- The face of a needle gripper: it presses on a stack of cloth, and strips the ply off when the needles withdraw.
- Datum: the front of the block behind it, 30 × 25 mm, with a 9.5 mm well in the middle.
- M3 countersunk screws (ISO 7046, head 5.5 mm) at X −10.5, Y 2.5 and X 10.5, Y −2.5.
- Four 2 mm needles slide through at 20° to the face. Two cross the datum at X 1.24, Y 10.5 and −7.5, leaning toward −X. The other two are these turned 180° about the middle.
- The points stand 5.77 mm in front of the datum when out and 2.35 mm when withdrawn. They must then be hidden, and when out go at least 2 mm into the cloth.
- Up to 200 N of pressure. Nothing may snag or mark cloth.
- 500 a year.

The points set the thickness. Under 2.35 mm they would show when withdrawn; over 3.77 mm they would go less than 2 mm deep. At 3 mm they hide by 0.65 mm and go in 2.8 mm.

Acetal is smooth against cloth and doesn't blunt a needle that rubs. It is milled from sheet, and the needle holes are drilled in an angled fixture. They are 2.2 mm wide, looser than the needles, so the plate doesn't fight the guides behind it.

A hole at 20° leaves a feather edge at each face, which would break off or catch fibres. Slots 0.9 mm deep mill it back on both sides: short ones, 2 mm wide, toward the block, and on the cloth side ones of 8 × 2.4 mm, which take in the hole's whole opening.

The screw heads sit 0.1 mm below the face. The middle hole is 10.5 mm, clear of the block's well, and the corners are rounded to 1 mm.

Square edges would mark or snag cloth at 200 N. So on the cloth side the outer rim and the middle hole have a 0.5 mm radius, and the needle slots and screw mouths 0.2 mm. A slanting hole's own edge is too uneven to round, which is why the slots take it in; it lies at least 0.47 mm below the face. The narrowest land, 0.8 mm between a needle slot and the rim, has room for both radii and keeps 0.1 mm flat.

The part in OpenSCAD (millimetres):

```openscad
// Contact plate.

$fn = 96;
eps = 0.01;

SLOPE = 20;  // of needles to the contact face
CLEARANCE_M3 = 3.4;
BLOCK_W = 30;
BLOCK_T = 25;
PLATE_T = 3;
PLATE_CORNER = 1;
PLATE_HOLE = 10.5;
PLATE_SCREWS = [[-10.5, 2.5], [10.5, -2.5]];
PLATE_SCREW_SUNK = 0.1;
PLATE_SCREW_CONE = 6.3;  // ISO 7046 M3: the head's cone, carried on to its face
PLATE_SINK_D = 6;  // the rim sinks in a plain mouth
NEEDLE_D = 2;
NEEDLE_YS = [10.5, -7.5];  // of the right pair; the left pair passes 3 beside it
NEEDLE_EXIT = 7;  // beyond the middle of the contact face
PLATE_GUIDE_D = 2.2;
// The feather edge at each needle hole of the plate is milled back
TRIM_AT = 2.5;
TRIM_L = 2;
TRIM_DEPTH = 0.9;
// On the cloth side the slot takes in the hole's whole opening
MOUTH_AT = 0.5;
MOUTH_L = 8;
MOUTH_W = 2.4;
// No square edge meets the cloth
RIM_R = 0.5;  // outer rim and middle hole
MOUTH_R = 0.2;  // needle slots and screw mouths

TOP_TRIM_X = MOUTH_AT - NEEDLE_EXIT;
UNDER_TRIM_X = PLATE_T / tan(SLOPE) - NEEDLE_EXIT - TRIM_AT;

// Wall of an opening of radius r, rounded out to the face at height 0
function flare(r, round_r) = concat(
    [for (a = [0 : 7.5 : 90]) [r + round_r * (1 - cos(a)), round_r * (sin(a) - 1)]],
    [[r + round_r, eps], [0, eps]]
);

module opening_profile(r, depth, round_r) {
    polygon(concat([[0, -depth], [r, -depth]], flare(r, round_r)));
}

module blank() {
    hull()
        for (x = [-1, 1], y = [-1, 1])
            translate([x * (BLOCK_W / 2 - PLATE_CORNER), y * (BLOCK_T / 2 - PLATE_CORNER), 0])
                rotate_extrude()
                    polygon(concat(
                        [[0, 0], [PLATE_CORNER, 0]],
                        [for (a = [0 : 7.5 : 90])
                            [PLATE_CORNER - RIM_R * (1 - cos(a)), PLATE_T - RIM_R * (1 - sin(a))]],
                        [[0, PLATE_T]]
                    ));
}

module screw_hole() {
    rim = PLATE_SCREW_SUNK + (PLATE_SCREW_CONE - PLATE_SINK_D) / 2;
    rotate_extrude()
        polygon(concat(
            [[0, -rim - PLATE_SINK_D / 2], [PLATE_SINK_D / 2, -rim]],
            flare(PLATE_SINK_D / 2, MOUTH_R)
        ));
    translate([0, 0, -PLATE_T - eps])
        cylinder(d = CLEARANCE_M3, h = PLATE_T + eps);
}

module top_trim() {
    straight = MOUTH_L - MOUTH_W;
    for (x = [-1, 1])
        translate([x * straight / 2, 0, 0])
            rotate_extrude()
                opening_profile(MOUTH_W / 2, TRIM_DEPTH, MOUTH_R);
    rotate([90, 0, 90])
        linear_extrude(height = straight, center = true)
            for (m = [0, 1])
                mirror([m, 0])
                    opening_profile(MOUTH_W / 2, TRIM_DEPTH, MOUTH_R);
}

module under_trim() {
    hull()
        for (x = [-1, 1])
            translate([x * TRIM_L / 2, 0, -eps])
                cylinder(d = NEEDLE_D, h = TRIM_DEPTH + eps);
}

module needle_guide() {
    rotate([0, 90 + SLOPE, 0])
        cylinder(d = PLATE_GUIDE_D, h = 2 * BLOCK_W, center = true);
}

difference() {
    blank();

    translate([0, 0, PLATE_T])
        rotate_extrude()
            opening_profile(PLATE_HOLE / 2, PLATE_T + eps, RIM_R);

    for (p = PLATE_SCREWS)
        translate([p[0], p[1], PLATE_T])
            screw_hole();

    for (turn = [0, 180], y = NEEDLE_YS)
        rotate([0, 0, turn]) {
            translate([TOP_TRIM_X, y, PLATE_T])
                top_trim();
            translate([-NEEDLE_EXIT, y, PLATE_T])
                needle_guide();
            translate([UNDER_TRIM_X, y, 0])
                under_trim();
        }
}
```
